- Fixes the zero adjustment of a torque wrench after calibration.
- Runs on a steel sleeve threaded M26 × 1, which stands 14 mm out of the grip's rear end.
- Jams against that end: a flat ring, 29.5 mm outside.
- Must hold against vibration and repeated clicks, with up to 1,050 N of spring thrust in the sleeve.
- Tightened and released with an ordinary spanner, by a calibration bench and not by the daily user.
- A 21 mm finger knob starts just behind the sleeve's end, and fingers must reach it.
- Handled with oily gloves.
- Production: 20,000 a year.

With a 26 mm thread inside, a 30 mm hexagon is about as small as a nut can be: it leaves 2 mm of wall at the flats. It also takes a standard spanner. The nut is 14 mm long, so it covers all of the exposed thread and gives the spanner a good hold.

The front is a round collar of 29.5 mm, the same as the grip's end, so it seats all round without overhanging. A cone leads from there up to the hexagon, whose corners are trimmed to 34 mm. The rear tapers to 27.5 mm, which gives fingers room at the knob and takes away sharp edges.

Cold heading suits the quantity and forms the hexagon without cutting. I use C10C, which heads easily, then turn and thread it and blacken it.

The model, in CadQuery:

```python
"""Lock nut."""

import math

import cadquery as cq

FINE_D = 26
NUT_AF, NUT_L, NUT_COLLAR, NUT_CORNERS, NUT_FLARE, NUT_BACK_D, NUT_BACK_L = 30, 14, (29.5, 2), 34, 4, 27.5, 3


def nut_outside():
    collar, length = NUT_COLLAR
    return [(0, collar / 2), (length, collar / 2), (length + NUT_FLARE, NUT_CORNERS / 2), (NUT_L - NUT_BACK_L, NUT_CORNERS / 2), (NUT_L, NUT_BACK_D / 2)]


hexagon = cq.Workplane("YZ").polygon(6, NUT_AF / math.cos(math.pi / 6)).extrude(NUT_L)

nut = (
    cq.Workplane("XY")
    .polyline([(0, FINE_D / 2), (NUT_L, FINE_D / 2), *nut_outside()[::-1]])
    .close()
    .revolve(360, (0, 0, 0), (1, 0, 0))
    .intersect(hexagon)
)

result = nut
```
